A robot's left arm spreads sideways from −10 to 100°, and this cover moves with it, sliding under a fixed hood whose inside is 52 mm above the spread axis and 81 mm before and behind the shoulder's centre, and whose rim is 2 mm inboard of it. From that centre, x outward, y back and z up, it is screwed from below to the arm's yoke, whose underside at z = −54 has M3 threads at (27, ±28), beside a 60 mm drive on the z axis with a plug 6 mm proud; a fixed upright between y = 30 and 38 has a round end of 34 mm radius about the spread axis and runs inboard from there at the same height, and a 5 mm lead enters from inboard between y = 0 and 25. A conduit's M20 fitting, with an 11 mm thread and a nut 24 mm across flats and 6 mm high, must point backward low on the cover; 20 are needed a year.

The spread axis shapes this cover. Seen from the front, its top, and its outer side down to the axis, stay within about 47 mm of it, as two facets and a slope, so it turns under the hood's 52 mm without touching. Fore and aft it reaches 79 mm, and 80 at the conduit's boss, inside the hood's 81.

Printed PA12, 2.5 mm thick and painted, suits 20 a year and allows the openings below.

A 10 mm slit lets the 8 mm upright pass with 1 mm on each side when the arm rises. A notch next to it, from y = −10 to 34, does the same for the lead.

Inside, a 5 mm tab lies under the yoke and takes both screws; it is cut out round the drive and its plug.

The conduit's boss sits at z = −70. Its seat is 4 mm thick, so the 11 mm thread still passes the 6 mm nut, which a hexagonal pocket keeps from turning.

The model, in FreeCAD:

```python
"""Left cap, in the robot's frame: the shoulder's centre is at (246, 0, 326)."""

import math
import FreeCAD as App
import Part
from FreeCAD import Vector

SHOULDER_X, SHOULDER_Z = 246, 326
CLEAR = {2: 2.2, 2.5: 2.9, 3: 3.4, 4: 4.5, 5: 5.5, 6: 6.6, 10: 11}
M70_LENGTH = 68
M60_D = 60
PLUG_OUT = 6
UPRIGHT = 8
YOKE_FOOT = 10
YOKE_REACH = 44
CAP_SCREWS = (28, 27)
A3_REAR_Z = SHOULDER_Z - YOKE_REACH - YOKE_FOOT
WALL = 2.5
OUTER_CAP = [(238, 79, 372, 38), (256, 78, 371, 38), (273, 74, 363, 38), (286, 65, 347, 36), (293, 52, 326, 32)]
OUTER_CAP_BOTTOM = 232
CAP_NOTCH = (264, -10)
FITTING_THREAD, FITTING_NUT = 20, 24
SEAT_T = 4
CAP_SOCKET = Vector(274, 80, 256)  # its boss stays within the hood's 81
CAP_SOCKET_LENGTH = 24
X, Y, Z = Vector(1, 0, 0), Vector(0, 1, 0), Vector(0, 0, 1)
FAR = 800


def block(x0, x1, y0, y1, z0, z1):
    return Part.makeBox(x1 - x0, y1 - y0, z1 - z0, Vector(x0, y0, z0))


def rod(at, along, d, length):
    return Part.makeCylinder(d / 2, length, at, along)


def socket(at, length):
    """The boss for a conduit fitting, and what is cut from it: the hole for the thread, and behind it a pocket that holds the lock nut."""
    boss = rod(at, -Y, round(1.16 * FITTING_NUT) + 2 * WALL, length)
    thread = rod(at, -Y, FITTING_THREAD + 0.4, SEAT_T)
    r = (FITTING_NUT + 0.3) / 2 / math.cos(math.pi / 6)
    corners = [at + Vector(r * math.sin(k * math.pi / 3), -SEAT_T, r * math.cos(k * math.pi / 3)) for k in range(6)]
    pocket = Part.Face(Part.makePolygon(corners + corners[:1])).extrude(-Y * length)
    return boss, [thread, pocket]


def arch(x, half, top, r, bottom):
    """A wire square to x, with its two upper corners rounded."""
    k = r * (1 - math.sqrt(0.5))
    a, b = Vector(x, -half, bottom), Vector(x, half, bottom)
    c, d = Vector(x, half, top - r), Vector(x, half - r, top)
    e, f = Vector(x, r - half, top), Vector(x, -half, top - r)
    curves = [
        Part.LineSegment(a, b),
        Part.LineSegment(b, c),
        Part.Arc(c, Vector(x, half - k, top - k), d),
        Part.LineSegment(d, e),
        Part.Arc(e, Vector(x, k - half, top - k), f),
        Part.LineSegment(f, a),
    ]
    return Part.Wire([curve.toShape() for curve in curves])


def arch_body(rows, bottom, wall=0.0, facets=2):
    """A body along x through arches (x, half, top, corner); the last steps are facets."""
    arches = [arch(x, half - wall, top - wall, r - wall, bottom) for x, half, top, r in rows]
    body = Part.makeLoft(arches[:len(rows) - facets], True, False)
    return body.fuse(Part.makeLoft(arches[-1 - facets:], True, True))


CAP_TAB = 5
CAP_POINTS = [(SHOULDER_X + CAP_SCREWS[1], y) for y in (-CAP_SCREWS[0], CAP_SCREWS[0])]


def make_left_cap():
    """The outer shoulder cap, with two facets round its flat side. Its tab lies under the yoke; a notch in its top passes the spread module's lead, and a slit the bracket's upright."""
    rows = OUTER_CAP
    room = [(rows[0][0] - 1, *rows[0][1:]), rows[1], (rows[2][0] - 1, *rows[2][1:]), (rows[3][0] - 1.8, *rows[3][1:]), (rows[4][0] - WALL, *rows[4][1:])]
    tab = block(CAP_POINTS[0][0] - 6, FAR, -36, 36, A3_REAR_Z - CAP_TAB, A3_REAR_Z)
    # round the twist module and its plug
    tab = tab.cut(rod(Vector(SHOULDER_X, 0, 0), Z, M60_D + 3, FAR))
    tab = tab.cut(block(0, SHOULDER_X + M60_D / 2 + PLUG_OUT + 1, -8, 12, 0, FAR))
    boss, bores = socket(CAP_SOCKET, CAP_SOCKET_LENGTH)
    upright = M70_LENGTH / 2 - UPRIGHT / 2

    cap = arch_body(rows, OUTER_CAP_BOTTOM).fuse(boss)
    cap = cap.cut(arch_body(room, OUTER_CAP_BOTTOM - 1, WALL).cut(tab))
    for bore in bores:
        cap = cap.cut(bore)

    corners = [(230, 354), (279, 340), (295, 340), (295, FAR), (230, FAR), (230, 354)]
    slit = Part.Face(Part.makePolygon([Vector(x, upright - 1, z) for x, z in corners]))
    cap = cap.cut(slit.extrude(Y * (UPRIGHT + 2)))

    notch = block(230, CAP_NOTCH[0], CAP_NOTCH[1], upright + 4, SHOULDER_Z, FAR)
    notch = notch.makeFillet(4, [e for e in notch.Edges if e.BoundBox.ZLength > 1])
    cap = cap.cut(notch)

    for x, y in CAP_POINTS:
        cap = cap.cut(rod(Vector(x, y, A3_REAR_Z), -Z, CLEAR[3], CAP_TAB))
    return cap.removeSplitter()


result = make_left_cap()
Part.show(result)
```
